Two of these hubs join a motor shaft to a screw through a plastic disc, so that the motor can be pulled off along the axis and pushed back on; that makes 6,000 a year. Each sits on the last 7 mm of a 5 mm shaft with a flat 2 mm from its axis, and drives a 12 mm disc that starts 0.3 mm beyond the shaft end and has a slit 3.96 mm wide and 2.8 mm deep across its face, with a 4.5 mm post standing in the middle of the slit. It passes up to 0.25 N m both ways without backlash at up to 4,200 rpm, in a greased, dry space 14.8 mm across. On the screw, the hub's set screw goes in and is tightened through a 4 mm hole in the housing, square to the axis and 3.5 mm back from the shaft end.

The drive must have no play, yet slide apart. A 4.0 mm tongue in the 3.96 mm slit does both, and 0.3 mm chamfers lead it in.

The hub is turned from 7075 bar at 12 mm, the disc's diameter, and the tongue is milled. It stands 2.8 mm above the 7 mm body, which leaves 0.3 mm free at the bottom of the slit.

The 5 mm bore runs right through and splits the tongue into two lugs. The disc's post enters there and keeps the disc near the axis while the motor is off. At 0.25 N m each lug pushes with about 35 N on 8 mm², roughly 4.5 MPa, which the plastic disc can take.

An M3 set screw at mid-length bears on the shaft's flat. A 4 mm long screw ends flush with the hub.

The part in CadQuery (millimetres):

```python
"""Coupling hub. Sits on a 5 mm shaft with a flat; its projection enters a slit of the disc.
z = 0 is the end away from the disc; the shaft ends at z = 7."""

import cadquery as cq

EDGE = 0.4  # chamfer of the outer edges
SHAFT_D = 5
HUB_D = 12
HUB_L = 7
TONGUE_W = 4
TONGUE_H = 2.8
SLIT_LEAD = 0.3

w, top = TONGUE_W / 2, HUB_L + TONGUE_H
hub = cq.Workplane("XY").circle(HUB_D / 2).extrude(top).edges("%CIRCLE").chamfer(EDGE)

side = (
    cq.Workplane("XZ")
    .polyline([(w, HUB_L), (HUB_D, HUB_L), (HUB_D, top), (w - SLIT_LEAD, top), (w, top - SLIT_LEAD)])
    .close()
    .extrude(HUB_D, both=True)
)
hub = hub.cut(side).cut(side.mirror("YZ"))

bore = cq.Workplane("XY").circle(SHAFT_D / 2).extrude(top)
screw_hole = cq.Workplane("XZ", origin=(0, 0, HUB_L / 2)).circle(1.5).extrude(HUB_D)
hub = hub.cut(bore).cut(screw_hole)

result = hub
```
